Design the black body of a toy butterfly's eyes, one large and one small. It plugs into a rubber belt by hand, can be turned, and must not be pulled off by its own weight.

The belt's pad is 2.9 mm thick with a 5 mm hole, and 7.6 mm behind the pad's face is a paper cup that must not be dented.

A white cap is welded into the front. With the hole's axis as datum, x to the right and y up as you face the eyes, the cap is two ovals: 14.2 x 17.4 mm at (-7.3, 0.5) and 12 x 14 mm at (6.6, -2.6). Their tops lean inward by 6° and 3°, and a 3.8 mm neck ties them. The cap is 5.5 mm deep from seat to domed crown. It has 5 mm holes at (-7.3, -1.3) and (6.6, -4.4), through which the black pupils must show. Presses are single-colour, with no printing. 30,000 a year.

Without print, the pupils have to be part of this piece: two 4.8 mm posts that rise through the cap's holes and also locate it. It is moulded in black ABS, which welds well by ultrasound.

Two merged domes, 19 x 22.8 mm and 16.6 x 18.6 mm, leave a black border of 2.1 to 2.5 mm round the cap's pocket. The pocket clears the cap's edge by 0.2 mm. It stops at a 3 mm floor, which with the 5.5 mm cap makes the domes 8.5 mm deep.

On the back stands a 5.6 mm shaft with an 8.4 mm ball, which the rubber hole stretches over and closes behind. A whole ball would reach 9.5 mm and dent the cup, so it is cut flat at 7.3 mm. A 3 mm bore from that end thins the stem for moulding. It ends inside the floor and leaves 2 mm there.

The part in CadQuery (millimetres):

```python
"""Eye pair. Looks along +z, with its back at z = 0. Its stem buttons into the rubber belt's hole."""

import math
import cadquery as cq

BALL_D = 8.4
SHAFT_D = 5.6
DRAFT = 0.5
EYES = [((-7.3, 0.5), -6, (9.5, 11.4), (7.3, 8.9)), ((6.6, -2.6), 3, (8.3, 9.3), (6.2, 7.2))]
EYE_DEPTH = 8.5
EYE_BACK_R = 1.2  # the rounded back edge, up to the widest line
PUPIL_D = 4.8
PUPIL_DROP = 1.8
WHITES_NECK = 4.2
WHITES_NECK_R = 0.4
EYE_FLOOR = 3.0  # the domes are cored out from the front down to here
STEM_L = 7.3  # the shaft and ball, cut flat just short of the cup's wall
STEM_BALL_Z = 5.3  # from the eyes' back to the ball's centre
STEM_BORE_D = 3.0
STEM_BORE_L = 8.3  # it ends within the floor
PUPILS = [(x, y - PUPIL_DROP) for (x, y), *_ in EYES]


def eye_dome(half_width, half_height, depth):
    """One oval dome on z = 0: a round one, stretched along x to its height."""
    dome = (
        cq.Workplane("XZ")
        .moveTo(0, 0)
        .lineTo(half_width - EYE_BACK_R, 0)
        .tangentArcPoint((half_width, EYE_BACK_R), relative=False)
        .ellipseArc(half_width, depth - EYE_BACK_R, 0, 90)
        .close()
        .revolve(360, (0, 0, 0), (0, 1, 0))
    )
    stretch = cq.Matrix([[half_height / half_width, 0, 0, 0], [0, 1, 0, 0], [0, 0, 1, 0]])
    return cq.Workplane(obj=dome.val().transformGeometry(stretch))


def eye_domes():
    """The two merged domes."""
    left, right = (
        eye_dome(a, b, EYE_DEPTH).rotate((0, 0, 0), (0, 0, 1), lean + 90).translate((x, y, 0))
        for (x, y), lean, (a, b), _ in EYES
    )
    return left.union(right)


def neck_corner(eye, start, end):
    """The rounded corner between a white and the neck, sought between two angles on the white's ellipse.

    Gives the angle where it leaves the ellipse, then its points on the ellipse, midway and on the neck.
    """
    at, lean, _, (a, b) = eye
    left, right = (cq.Vector(*at) for at, *_ in EYES)
    middle, along = (left + right) * 0.5, (right - left).normalized()
    across = cq.Vector(-along.y, along.x)
    if (end - start) * (1 if eye is EYES[0] else -1) < 0:
        across = across * -1

    lean = math.radians(lean)
    x_dir = cq.Vector(math.cos(lean), math.sin(lean))
    y_dir = cq.Vector(-math.sin(lean), math.cos(lean))
    for _ in range(60):
        angle = (start + end) / 2
        c, s = math.cos(math.radians(angle)), math.sin(math.radians(angle))
        on_white = cq.Vector(*at) + x_dir * (a * c) + y_dir * (b * s)
        centre = on_white + (x_dir * (b * c) + y_dir * (a * s)).normalized() * WHITES_NECK_R
        if (centre - middle).dot(across) < WHITES_NECK / 2 + WHITES_NECK_R:
            start = angle
        else:
            end = angle

    on_neck = centre - across * WHITES_NECK_R
    midway = centre + ((on_white + on_neck) * 0.5 - centre).normalized() * WHITES_NECK_R
    return angle, *((p.x, p.y) for p in (on_white, midway, on_neck))


def whites_prism():
    """The outline of the two whites, from the pocket's floor up through the domes."""
    left, right = EYES
    (_, left_lean, _, left_radii), (_, right_lean, _, right_radii) = EYES
    left_top, left_top_white, left_top_mid, left_top_neck = neck_corner(left, 0, 90)
    left_low, left_low_white, left_low_mid, left_low_neck = neck_corner(left, 0, -90)
    right_top, right_top_white, right_top_mid, right_top_neck = neck_corner(right, 180, 90)
    right_low, right_low_white, right_low_mid, right_low_neck = neck_corner(right, 180, 270)
    return (
        cq.Workplane(origin=(0, 0, EYE_FLOOR))
        .moveTo(*right_low_white)
        .ellipseArc(*right_radii, right_low - 360, 90, right_lean)
        .ellipseArc(*right_radii, 90, right_top, right_lean)
        .threePointArc(right_top_mid, right_top_neck)
        .lineTo(*left_top_neck)
        .threePointArc(left_top_mid, left_top_white)
        .ellipseArc(*left_radii, left_top, 90, left_lean)
        .ellipseArc(*left_radii, 90, left_low + 360, left_lean)
        .threePointArc(left_low_mid, left_low_neck)
        .lineTo(*right_low_neck)
        .threePointArc(right_low_mid, right_low_white)
        .close()
        .extrude(EYE_DEPTH)
    )


def pupil_posts(d):
    """Two drafted posts from z = 0 up through the domes, d across at the crown."""
    taper = EYE_DEPTH * math.tan(math.radians(DRAFT))
    post = cq.Solid.makeCone(d / 2 + taper, d / 2 - taper, 2 * EYE_DEPTH)
    return cq.Workplane().pushPoints(PUPILS).eachpoint(lambda loc: post.moved(loc))


def eye_pocket():
    """What is cored out of the domes, round the two posts that are the pupils."""
    return whites_prism().cut(pupil_posts(PUPIL_D))


def stem_bore():
    """The drafted pin that cores the eyes' stem from its end."""
    end_r = STEM_BORE_D / 2 + STEM_BORE_L * math.tan(math.radians(DRAFT))
    pin = cq.Solid.makeCone(end_r, STEM_BORE_D / 2, STEM_BORE_L, pnt=cq.Vector(0, 0, -STEM_L))
    return cq.Workplane(obj=pin)


ball_centre = (0, 0, -STEM_BALL_Z)
shaft = cq.Workplane(origin=ball_centre).circle(SHAFT_D / 2).extrude(STEM_BALL_Z + EYE_BACK_R)
below_stem = cq.Workplane(origin=(0, 0, -STEM_L)).rect(2 * BALL_D, 2 * BALL_D).extrude(-BALL_D)

result = (
    cq.Workplane(origin=ball_centre)
    .sphere(BALL_D / 2)
    .union(shaft)
    .cut(below_stem)
    .union(eye_domes())
    .cut(eye_pocket())
    .cut(stem_bore())
)
```
